Background: a harvester's reel is a long steel tube that turns at 34 rpm above the knife. At its left end it needs a journal that runs in a flange bearing on the reel arm. No drive passes through this end.

Datum: the end face of the tube, outward positive.
- Tube: 42 mm outside, 3 mm wall, mild steel.
- Arm plate: from 52 to 55 mm, with a slot 34 mm high that the journal passes.
- Bearing: inner ring of 30 mm bore, from 57 to 87 mm, self-aligning, locked by a set screw.
- Load: 1 kN across the axis at the bearing, about four times its share of the reel's weight.
- The reel must run true enough for tines that pass close over the knife.
- Dust, wet straw.
- 100 a year.

The tube's 36 mm bore and the bearing's 30 mm bore call for a stepped plug, turned from S355 because it is welded in.

The thick end is 35.8 mm in diameter, 0.2 mm under the bore. It reaches 66 mm into the tube, nearly twice its diameter, which keeps the journal in line while it is welded. It stands 6 mm out of the tube and so leaves a corner for the weld all round.

From there the journal is 30 mm in diameter and ends at 90 mm, 3 mm beyond the bearing's ring. It passes the arm's slot with 2 mm above and below. Both ends have a 1 mm lead-in.

The bearing's middle is about 66 mm from the shoulder. 1 kN there bends the 30 mm section with 66 N m, or 25 MPa, so the bearing sets the diameter, not strength. With no drive at this end, no key seat is cut.

The model, in FreeCAD:

```python
"""Left reel stub. z runs outward from the middle of the reel; the tube's end face lies at z = 1056."""

import FreeCAD as App
import Part
from FreeCAD import Vector

SHAFT_D = 30
SPIDER_Y = 1030
ARM_Y = 1108


def turned(profile):
    """A profile (radius, z) revolved about the z axis."""
    points = [Vector(r, 0, z) for r, z in profile]
    face = Part.Face(Part.makePolygon(points + points[:1]))
    return face.revolve(Vector(0, 0, 0), Vector(0, 0, 1), 360)


def stepped(start, *steps, lead=1):
    """A shaft along z: each step is (diameter, where it ends); both ends have a lead-in."""
    profile, z = [], start
    for d, end in steps:
        profile += [(d / 2, z), (d / 2, end)]
        z = end
    first, last = profile[0][0], profile[-1][0]
    return turned([(0, start), (first - lead, start), (first, start + lead), *profile[1:-1], (last, z - lead), (last - lead, z), (0, z)])


def make_reel_stub(end):
    return stepped(SPIDER_Y - 40, (35.8, SPIDER_Y + 32), (SHAFT_D, end))


result = make_reel_stub(ARM_Y + 38)
Part.show(result)
```
